- Carries a climbing robot's safety rope from inside its handle down to the hull.
- Heights are from the wall it stands on; y is from the middle.
- Rope: 2 kN in any direction, at height 288, 66 mm ahead of this part.
- An arm to the rope grips the top between cheeks 24.1 mm apart, with M6 screws at heights 265.5 and 276.
- The plastic handle braces the upright part lengthwise only.
- Hull sides: inner faces at y ±95, with holes for M5 at heights 41 and 92, on ribs 14 mm wide.
- Keep clear: cylinders out to y ±84.2 up to height 69, and a circuit board, top at 98, with 8 mm of air over it.
- The cover's deck, top at 139 and underside at 129, is pierced only near the middle. Under it, a socket reaches down to 125 over this part's front edge, at y -40 to -28. The cover's side walls begin at height 104, with inner faces at y ±94.
- An earth lead needs an M3 thread. 40 a year.

A sideways pull of 2 kN gives 310 N m at the root of the upright, 155 mm below the rope. A 12 x 30 mm section then sees about 177 MPa, and the rope's 66 mm offset adds a twist of 132 N m. That calls for 7075, with 500 MPa yield, and for no joint at this place. So mast, beam and legs are one piece, milled from 12 mm plate.

Lengthwise the plate is weak. Alone, the mast would reach 442 MPa, and the beam, twisted by 172 N m on each side of the mast, would yield: its 12 x 15 mm ends would see about 360 MPa of shear, and 7075 bears about 290. So it relies on the handle's brace.

The mast narrows from 30 to 24 mm at the top to enter the cheeks, and meets the beam in an 8 mm radius. The beam's underside lies at 107, over the board. The legs are 17 mm wide at the knee and 7 mm at the foot, which just passes the cylinders. Two M5 threads in each leg take the couple. All long edges are rounded by 2 mm.

The model, in CadQuery:

```python
"""Handle bridge."""

import cadquery as cq

HULL_HALF = 103
WALL = 8
HULL_INSIDE = HULL_HALF - WALL
BRIDGE_T = 12
BRIDGE_Z = 107
BRIDGE_TOP = 125
BRIDGE_LEG = (7, 10, 17)
BRIDGE_SCREW_Z = (41, 92)
EARTH_AT = (-24, 116)
MAST_W = (30, 24)
MAST_TOP = 282
MAST_R = 2
MAST_ROOT = 8
CUP_TRAVEL = (-5, 25)
PISTON_TOP = 61.5
SPRING_FOOT = PISTON_TOP + 1
CEILING = SPRING_FOOT - CUP_TRAVEL[0]  # inside of the cylinders' roofs, 1.5 below their top
DECK = 139
ANCHOR_BOTTOM = (267.5, 258)
ANCHOR_SCREW_Z = (265.5, 276)
CLEAR = {2: 2.4, 2.5: 2.9, 3: 3.4, 4: 4.5, 5: 5.5, 6: 6.6}


def outline(points):
    """A closed outline; a third value rounds that corner."""
    corners = [p[:2] for p in points]
    sketch = cq.Sketch().polygon([*corners, corners[0]])
    for y, z, r in points:
        sketch = sketch.reset().vertices(cq.selectors.NearestToPointSelector((y, z, 0))).fillet(r)
    return sketch.reset()


def mast_half():
    """One edge of the mast from the top down, as (y, z, corner radius)."""
    root, top = (w / 2 for w in MAST_W)
    return [(top, MAST_TOP, 3), (top, ANCHOR_BOTTOM[1] - 6, 100), (root, DECK + 6, 100)]


def mirrored(half):
    return half + [(-y, *rest) for y, *rest in half[::-1]]


foot, (thin, middle, thick) = BRIDGE_SCREW_Z[0] - 6, (HULL_INSIDE - w for w in BRIDGE_LEG)
beam = [(MAST_W[0] / 2, BRIDGE_TOP + 0.5, MAST_ROOT), (HULL_INSIDE - 4.5, BRIDGE_TOP - 4, 12), (HULL_INSIDE, BRIDGE_SCREW_Z[1] + 5, 10)]
leg = [(HULL_INSIDE, foot, 2.5), (thin, foot, 2.5), (middle, CEILING + 3, 20), (thick, BRIDGE_Z, 8)]

# its mast stands inside the handle's post, and its legs lead the rope's pull into the hull's sides
bridge = (
    cq.Workplane("YZ")
    .placeSketch(outline(mirrored(mast_half() + beam + leg)))
    .extrude(BRIDGE_T / 2, both=True)
    .faces("<X or >X")
    .edges()
    .fillet(MAST_R)
)
bridge = (
    bridge.copyWorkplane(cq.Workplane("YZ", origin=(BRIDGE_T / 2, 0, 0)))
    .pushPoints([(0, z) for z in ANCHOR_SCREW_Z])
    .hole(CLEAR[6])
)
bridge = (
    bridge.copyWorkplane(cq.Workplane("YZ", origin=(BRIDGE_T / 2, 0, 0)))
    .pushPoints([EARTH_AT])
    .hole(3)
)
# the leg screws' holes run through both legs
bridge = (
    bridge.copyWorkplane(cq.Workplane("XZ", origin=(0, -HULL_INSIDE, 0)))
    .pushPoints([(0, z) for z in BRIDGE_SCREW_Z])
    .hole(5)
)

result = bridge
```
